This plate is the front of a cryopump's coldest array, below 20 K. It freezes air on its own surface, carries the fins behind it and passes their heat to the refrigerator.

Take the refrigerator's second heat station as datum: a flat 46 mm face on the pump's axis. It has four M3 threads on 37 mm, at 45° to the vertical. A fifth on the same circle, at the bottom (0°), is filled from behind by a sensor's screw and must not trap gas. Indium foil, 0.1 mm, goes in the joint.

Three fin brackets stand on the plate's rear at 60, 180 and 300°. Their feet are 18 mm wide, lie between 32 and 46 mm from the axis and take 3 mm rivets on an 81 mm circle. The first fin starts 13 mm behind the datum.

Louvres shade a 108 mm circle and end 26 mm in front. The surrounding shield is 188 mm inside.

The fins and brackets weigh 0.7 kg, in any attitude. Heat is at most 0.8 W. We build 600 a year.

The plate joins three bracket feet to the station, so it is copper. Even with 0.8 W, 1.5 mm sheet loses little between the feet and the station's edge: 0.8 × ln(40.5/23) / (2π × 1,000 × 0.0015) = 0.05 K.

The middle is flat to about 103 mm. That seats the station and the feet, and it stays inside the louvres' 108 mm shadow, so little room heat lands on it directly.

Beyond that the rim slopes back at 45° to 132 mm. It adds about 70 cm² of freezing surface on each face, ends just ahead of the first fin and leaves 28 mm to the shield for gas to pass. This dish is spun over a simple mandrel with a 4 mm corner, then drilled and nickel-plated.

Four 3.4 mm holes take the station's screws. A fifth lies over the sensor's thread and vents it; covered, that thread would leak trapped gas into the vacuum. Three 3.1 mm holes on 81 mm take the brackets' rivets. There is also a 6 mm hole in the centre.

CAD program (CadQuery, mm):

```python
"""Top plate. z = 0 is its rear face, 0.1 mm ahead of the station's; z points to the rear and x down."""

from math import atan2, cos, radians, sin, tan
import cadquery as cq

CLEAR = {3: 3.4, 4: 4.5, 5: 5.5, 6: 6.6}  # clearance holes by screw size
STATION2_PCD = 37
TOP_PLATE = dict(hole=6, flat=106, rim=130, depth=12, t=1.5, bend=4)
RAILS = (3, 60)
FOOT_PCD = 81
RIVET_HOLE = 3.1


def circle_of(d, n, start=0):
    return [(d / 2 * cos(radians(start + 360 * k / n)), d / 2 * sin(radians(start + 360 * k / n))) for k in range(n)]


STATION2_HOLES = [*circle_of(STATION2_PCD, 4, 45), (STATION2_PCD / 2, 0)]


def dish(hole, flat, rim, depth, t, bend):
    a = atan2(depth, (rim - flat) / 2)  # slope of the rim
    s = bend * tan(a / 2)  # from the corner to the ends of the bend
    x, z = flat / 2 + s * cos(a), s * sin(a)
    dx, dz = t * sin(a), -t * cos(a)
    return (
        cq.Workplane("XZ")
        .moveTo(hole / 2, 0)
        .lineTo(flat / 2 - s, 0)
        .tangentArcPoint((x, z), relative=False)
        .lineTo(rim / 2, depth)
        .lineTo(rim / 2 + dx, depth + dz)
        .lineTo(x + dx, z + dz)
        .tangentArcPoint((flat / 2 - s, -t), relative=False)
        .lineTo(hole / 2, -t)
        .close()
        .revolve(360, (0, 0, 0), (0, 1, 0))
    )


TOP_HOLES = [(CLEAR[3], STATION2_HOLES), (RIVET_HOLE, circle_of(FOOT_PCD, *RAILS))]  # the fifth vents the diode's thread

plate = dish(**TOP_PLATE)
for d, places in TOP_HOLES:
    plate = plate.cut(cq.Workplane("XY").pushPoints(places).circle(d / 2).extrude(-TOP_PLATE["t"]))

result = plate
```
